- Shuts the lower end of a small air cylinder and is the piston's lower stop.
- Datum: the underside of the aluminium housing, which lies on a bench; heights run upward. Nothing may stand out below.
- Housing bore: 25 H8 up to 5 mm, M22×1 from there to 11.5, then Ø21 up to 15.5.
- The Ø20 piston must come to rest at 11.5 mm. Its foot is only Ø16 up to 15 mm, and stands on a Ø7 pad 0.3 mm high, which lets the air under it.
- Air enters from the side through a 2.5 mm hole centred at 13.5 mm, which must stay open.
- Pressure: up to 8 bar, 5 million cycles, no leak.
- It comes out from below for service of the piston.
- 15 to 40 °C, dry. 200 a year.

At 8 bar the seal's bore sees 491 mm² × 0.8 = 393 N, little for an M22×1 thread, so aluminium is enough. I turn the cap from 6061 and anodise it.

The head is Ø24.96 and 4.5 mm high, seats on the step at 5 mm and lies 0.5 mm inside the underside. A groove of Ø22.6 × 2 round it takes a 22 × 1.5 O-ring. The room there is 1.2 mm, so the cord is squeezed by about 20 %. Sealing on the head keeps the thread out of the sealing.

The thread runs up to 10.5 mm, with a neck under it for the tool. Above it a plain Ø20.4 nose ends at 11.5 mm, where the piston rests. That is 0.75 mm below the air hole's edge, so the air always gets in.

Two 3 mm holes, 14 mm apart, in the outer face take a pin spanner. They are 3 mm deep and blind.

The part in CadQuery (millimetres):

```python
"""Cylinder cap.

The constants that end in _Z are heights over the housing's underside.
The solid's own z = 0 is the cap's outer face, 0.5 mm above that.
"""

import math
import cadquery as cq

CAP_THREAD = (22, 1)
EDGE = 0.5
SMALL_EDGE = 0.25
DRILL_POINT = 140
RUN_PLAY = 0.04
SPANNER_HOLE_D = 3
SPANNER_DEPTH = 3
CAP_Z, CAP_HEAD_D, CAP_SEAT_Z, CAP_THREAD_TOP_Z, CAP_SPANNER_PITCH = 0.5, 25, 5, 10.5, 14
CAP_NECK_D = 20.4
CAP_NECK_W = 2
PISTON_Z = 11.5
CAP_GROOVE_D = 22.6
CAP_GROOVE_W = 2
CAP_SEAL_Z = 2.8


def tan(angle):
    return math.tan(math.radians(angle))


def cylinder(d, height):
    return cq.Workplane("XY").circle(d / 2).extrude(height)


def rim(diameter, z):
    """Picks the circular edge of that diameter at that height."""
    return lambda e: (
        e.geomType() == "CIRCLE"
        and abs(2 * e.radius() - diameter) < 1e-4
        and abs(e.Center().z - z) < 1e-4
    )


def spanner_hole():
    """A hole drilled upward, with a chamfered mouth and the drill's point at its end."""
    r = SPANNER_HOLE_D / 2
    return (
        cq.Workplane("XZ")
        .polyline([
            (0, 0),
            (r + SMALL_EDGE, 0),
            (r, SMALL_EDGE),
            (r, SPANNER_DEPTH),
            (0, SPANNER_DEPTH + r / tan(DRILL_POINT / 2)),
        ])
        .close()
        .revolve(360, (0, 0), (0, 1))
    )


def groove(root_d, outer_d, from_z, width):
    """A groove round the outside, with square corners at its root."""
    return (
        cq.Workplane("XY", origin=(0, 0, from_z))
        .circle(outer_d / 2)
        .circle(root_d / 2)
        .extrude(width)
    )


# Screwed home on its sealed head with a pin spanner; its nose is the piston's lower stop
head_d = CAP_HEAD_D - RUN_PLAY
head_h, thread_top, height = CAP_SEAT_Z - CAP_Z, CAP_THREAD_TOP_Z - CAP_Z, PISTON_Z - CAP_Z
cap = (
    cylinder(head_d, head_h)
    .union(cylinder(CAP_THREAD[0], thread_top))
    .union(cylinder(CAP_NECK_D, height))
    .cut(groove(CAP_NECK_D, CAP_HEAD_D, head_h, CAP_NECK_W))
    .cut(groove(CAP_GROOVE_D, CAP_HEAD_D, CAP_SEAL_Z - CAP_Z - CAP_GROOVE_W / 2, CAP_GROOVE_W))
)
cap = cap.edges().filter(rim(head_d, 0)).chamfer(SMALL_EDGE)
cap = cap.edges().filter(rim(head_d, head_h)).chamfer(SMALL_EDGE)
cap = cap.edges().filter(rim(CAP_NECK_D, height)).chamfer(SMALL_EDGE)
cap = cap.edges().filter(rim(CAP_THREAD[0], thread_top)).chamfer(EDGE)
for x in (-CAP_SPANNER_PITCH / 2, CAP_SPANNER_PITCH / 2):
    cap = cap.cut(spanner_hole().translate((x, 0, 0)))

result = cap
```
